When a robot arm's column overruns its turning range, this pin pushes a sliding block onto a crash buffer, and must survive the buffer's 66 kN sideways. It hangs from the column's flat sole, in a cast boss at least 80 mm across and solid for 80 mm upward, and passes a 42 mm hole in the 6 mm cover plate below the sole. The block's top lies 16 mm below the sole, and a fixed casting lies 49 mm below it. An M8 screw in the boss points at the pin's axis 45 mm above the sole; the pin must not drop out if its seat loosens. We need 400 a year.

The plate's 42 mm hole allows a 40 mm pin with 1 mm all round. It reaches 47 mm below the sole, which leaves 2 mm over the casting and 31 mm of overlap with the block.

The push acts about 31.5 mm below the sole: 66 kN x 31.5 mm = 2.08 kN m. On a 40 mm section that is 331 MPa, too much for plain mild steel, so the pin is turned from heat-treated 42CrMo4 bar.

Its upper 70 mm is a press fit, ground to 40.06 mm for a 40 H7 bore. A groove 9 mm wide and 2 mm deep, centred 45 mm up, takes the M8 screw's tip. If the press fit lets go, the screw still carries the pin. The groove lies well inside the boss, away from the highest bending. Small chamfers lead the pin into its bore.

CAD program (CadQuery, mm):

```python
"""Stop pin, drawn upside down: z = 0 is the column's sole and +z points down, so the press fit lies at negative z."""

import cadquery as cq

LEAD_IN = 0.5
TIGHT = 0.02  # goes onto a pressed seat
LARGE_OUT_Z = 55
A1_SEAT = 245
STOP_PIN_D = 40
STOP_PIN_DEPTH = 70
STOP_KEEPER_UP = 45
A1_FACE = A1_SEAT + LARGE_OUT_Z
PILOT = 6  # depth of the recess that centres a carrier
DISC_TOP = A1_FACE - PILOT
KEEPER_GROOVE = (36, 9)

pin_d = STOP_PIN_D + 3 * TIGHT
pin_end = DISC_TOP - A1_SEAT - 2

pin = (
    cq.Workplane("XY", origin=(0, 0, -STOP_PIN_DEPTH))
    .circle(pin_d / 2)
    .extrude(STOP_PIN_DEPTH + pin_end)
    .faces("<Z or >Z")
    .edges()
    .chamfer(LEAD_IN)
)

groove = (
    cq.Workplane("XY", origin=(0, 0, -STOP_KEEPER_UP - KEEPER_GROOVE[1] / 2))
    .circle(pin_d / 2 + 1)
    .circle(KEEPER_GROOVE[0] / 2)
    .extrude(KEEPER_GROOVE[1])
)

result = pin.cut(groove)
```
